- The flared end of a trumpet's bell, from which the sound leaves.
- Datum: the seam with the bell's stem. The stem is 0.46 mm thick there and 47.6 mm wide inside, and opens at 18° to the axis.
- The mouth's front lies 32.5 mm from the seam, and the finished rim is 123 mm over all.
- A hoop of 2 mm wire stiffens the rim. Its centreline is a 120 mm circle, 31 mm from the seam, and the edge must hold it.
- The inside should run on from the stem without a kink or a step.
- The trumpet, 13 N, may lie on this rim.
- Light and even in wall, for the sound. Black outside.
- 20 a year.

This is a round, thin shape that opens quickly, which suits spinning. C260 is soft enough for it, with two anneals on the way, and a wooden or steel former is cheap enough for 20 bells a year. The wall is 0.46 mm, like the stem's, so the seam can be brazed edge to edge and dressed flush.

The profile is a horn curve that only widens, so the piece leaves its former. It takes over the stem's 18° and reaches about 77° to the axis at the mouth.

A bare 0.46 mm edge would bend and cut. The last metal is therefore spun straight on, then rolled back through 270° round the wire. The inside radius of the curl is 1.03 mm, just over the wire's 1 mm. That makes a smooth bead 3 mm thick, and it keeps the wire in place even before it is soldered.

The part in CadQuery (millimetres):

```python
"""Bell. The flare. As spun, its edge runs straight on; it is then rolled round the rim wire.
Heights count from the tail of the stem, so the seam lies at z = 395 and the mouth faces +z."""

from math import cos, radians, sin
import cadquery as cq

SEAT_D = 12.8  # inside diameter of the stem at its tail, where the horn curve starts
BELL_D = 123
BELL_L = 427.5
BELL_WALL = 0.46
BELL_SEAM = 395
BELL_TAIL, BELL_FLARE = SEAT_D / 2, 0.55  # inside radius at the tail; exponent of the horn curve
CURL_R = 1.03
CURL_TURN = 270
RIM_R = BELL_D / 2 - BELL_WALL - CURL_R  # to the middle of the rim wire
BELL_MOUTH = RIM_R - 0.35
BELL_CREST = BELL_L / ((BELL_MOUTH / BELL_TAIL) ** (1 / BELL_FLARE) - 1)


def bell_point(z, out=0):
    """(radius, z) on the horn curve at z from the tail, moved `out` from the inside face."""
    left = BELL_L + BELL_CREST - z
    r = BELL_MOUTH * (BELL_CREST / left) ** BELL_FLARE
    slope = BELL_FLARE * r / left
    return cq.Vector(r, z) + cq.Vector(1, -slope).normalized() * out


def bell_stations(start, end, count):
    """Places along the bell, closer together toward the flare."""
    far = BELL_L + BELL_CREST
    return [far - (far - start) * ((far - end) / (far - start)) ** (k / count) for k in range(count + 1)]


def bell_way(z):
    across = bell_point(z, 1) - bell_point(z)
    return cq.Vector(-across.y, across.x)


def bell_curve(start, end, out):
    return [bell_point(z, out) for z in bell_stations(start, end, 16)]


def curl_point(turn, out):
    """Point on the rolled edge, `turn` degrees on from the mouth."""
    centre = bell_point(BELL_L, BELL_WALL + CURL_R)
    across = bell_point(BELL_L, 1) - bell_point(BELL_L)
    a = radians(turn)
    return centre + (bell_way(BELL_L) * sin(a) - across * cos(a)) * (BELL_WALL + CURL_R - out)


start = BELL_SEAM - 1
inside = bell_curve(start, BELL_L, 0)
outside = bell_curve(start, BELL_L, BELL_WALL)
lip = curl_point(CURL_TURN, BELL_WALL)

bell = (
    cq.Workplane("XZ")
    .spline(inside, tangents=[bell_way(start), bell_way(BELL_L)])
    .threePointArc(curl_point(CURL_TURN / 2, 0), curl_point(CURL_TURN, 0))
    .lineTo(lip.x, lip.y)
    .threePointArc(curl_point(CURL_TURN / 2, BELL_WALL), outside[-1])
    .spline(outside[::-1], tangents=[bell_way(BELL_L) * -1, bell_way(start) * -1])
    .close()
    .revolve(360, (0, 0, 0), (0, 1, 0))
)

# trim square at the seam
below = cq.Workplane("XY", origin=(0, 0, BELL_SEAM)).circle(BELL_D / 2).extrude(-5)

result = bell.cut(below)
```
